Please design the hollow journal that supports a robot's wrist link on the side away from its reducer. A small spindle for the tool drive runs through it.

Distances are along the swing axis from the wrist's centre. The link has a 40 mm bore from 20 to 34 and an M5 set screw at 27 that keeps the journal in place. A 6808 bearing (40 x 52 x 7) sits in the fork from 38 to 45, and the journal must be able to slide in it, because the reducer's bearing already locates the link.

Inside, the spindle turns in two 688 bearings (8 x 16 x 5), at 35 to 40 and 53 to 58, bonded in and pushed home from the outer end. A brass spacer, 15.9 mm outside and 13.5 mm inside, lies between their outer rings from 40 to 53. A gear hub of 15 mm, with a 10 mm boss from 31 to 35, enters from the inner end. The journal may not pass 58. Radial load is about 420 N, with peaks near 1 kN. 60 a year.

The outside locates the link and the inside locates a geared spindle, so the two must be concentric. I turn the piece from C45 bar and finish both in one chucking. Steel also stands up to the set screw and to a ring that slides on it.

The outside is one plain diameter, 39.98 mm, from 20 to 58. It fits the link's bore and slides in the 6808 without a step.

Inside there are three diameters. From the outer end, a 16.02 mm bore runs in to 35 and takes both 688 bearings with a film of bonding compound. There a 2 mm lip with a 14 mm hole stops the first outer ring but lets the gear's 10 mm boss reach the inner ring. Behind the lip, 20 mm gives the 15 mm hub free room.

The wall is about 12 mm round the bearings, so 1 kN close to the link's face bends it very little.

The part in build123d (millimetres):

```python
"""Trunnion."""

from build123d import *

BEARINGS = {"MR128": (8, 12, 3.5), "688": (8, 16, 5), "608": (8, 22, 7), "6803": (17, 26, 5), "6808": (40, 52, 7), "6012": (60, 95, 18)}
BOND = 0.02
SLIDE = 0.02
BELT_FLOOR = 58
SPINDLE_BEARING = 35
WAYS = {"+X": (1, 0, 0), "-X": (-1, 0, 0), "+Y": (0, 1, 0), "-Y": (0, -1, 0), "+Z": (0, 0, 1), "-Z": (0, 0, -1)}
CENTRE = [(0, 0)]


def across(axis, level):
    return {"X": Plane.YZ.offset(level), "Y": Plane.XZ.offset(-level), "Z": Plane.XY.offset(level)}[axis]


def spots(side, level, points=CENTRE):
    """Places on the face that looks toward side, each with its z out of the face."""
    plane = across(side[1], level)
    return [Plane(plane.from_local_coords(tuple(p[:2])), plane.x_dir, WAYS[side]).location for p in points]


def polygon(points):
    with BuildSketch() as sketch:
        with BuildLine():
            Polyline(*points, close=True)
        make_face()
    return sketch.sketch


def turned(outside, inside=(), edge=0.5, axis="Z", at=(0, 0), mode=Mode.ADD):
    """A body of revolution from steps (d, from, to) in rising order, with its outer edges chamfered."""
    inside = inside or [(0, outside[0][1], outside[-1][2])]
    points = [Vector(d / 2, z) for d, *ends in outside for z in ends] + [Vector(d / 2, z) for d, *ends in inside for z in ends][::-1]
    profile = []
    for a, p, b in zip(points[-1:] + points, points, points[1:] + points[:1]):
        sharp = edge and p.X > 0 and (p - a).cross(b - p).Z > 0 and min((p - a).length, (b - p).length) > 2.2 * edge
        profile += [p + (q - p).normalized() * edge for q in (a, b)] if sharp else [p]
    place = spots("+" + axis, 0, [at])[0]
    revolve(place * (Plane.XZ * polygon(profile)), Axis(place.position, WAYS["+" + axis]), mode=mode)


def ring_seat(number):
    return BEARINGS[number][1] + BOND


lip = SPINDLE_BEARING
with BuildPart() as trunnion:
    turned([(40 - SLIDE, 20, BELT_FLOOR)], [(20, 20, lip - 2), (14, lip - 2, lip), (ring_seat("688"), lip, BELT_FLOOR)])

result = trunnion.part
```
